Heat from the power stage of a small servo drive has to cross the gap between its circuit board and a flat aluminium land in the cover, at under 2 K per watt. The gap is 0.8 mm once the cover is screwed down; the land starts at a radius of 22 mm from the joint's axis and spans 70°, and the board ends at a radius of 28.8 mm. The part must insulate, take up small unevenness of solder joints, and stay on the cover while that is fitted or removed, in a run of 1,500 joints a year.

Silicone gap filler insulates and gives way to solder joints. A self-adhesive grade of 3 W/m K stays on the cover when that is lifted off.

The sheet is 1 mm thick, so the 0.8 mm gap squeezes it by a fifth, which gives full contact without bending the board much.

The outline is a ring sector that follows the land, kept 0.6 mm inside the land's edges and the board's rim so that the squeezed material has room to spread. That leaves about 165 mm², and 0.0008 / (3 × 0.000165) = 1.6 K per watt.

It is cut on a steel-rule die. Corners of 1 mm radius suit the bent rule and don't peel as easily as sharp ones.

The part in build123d (millimetres):

```python
"""Thermal pad."""

from math import degrees
from build123d import *

BOARD_D = 57.6
SINK_ANGLE, SINK_ARC, SINK_R = 176, 70, 22  # the land that cools the power stage
PAD_T = 1
PAD_MARGIN = 0.6


def sector(inside, outside, middle, arc):
    with BuildSketch() as face:
        with BuildLine():
            a, b = (CenterArc((0, 0), r, middle - arc / 2, arc) for r in (inside, outside))
            Line(a @ 0, b @ 0)
            Line(a @ 1, b @ 1)
        make_face()
    return face.sketch


def pad_outline():
    with BuildSketch() as outline:
        add(sector(SINK_R + PAD_MARGIN, BOARD_D / 2 - PAD_MARGIN, SINK_ANGLE, SINK_ARC - 2 * degrees(PAD_MARGIN / SINK_R)))
        fillet(outline.vertices(), PAD_T)
    return outline.sketch


with BuildPart() as pad:
    extrude(pad_outline(), PAD_T, dir=(0, 0, 1))

result = pad.part
```
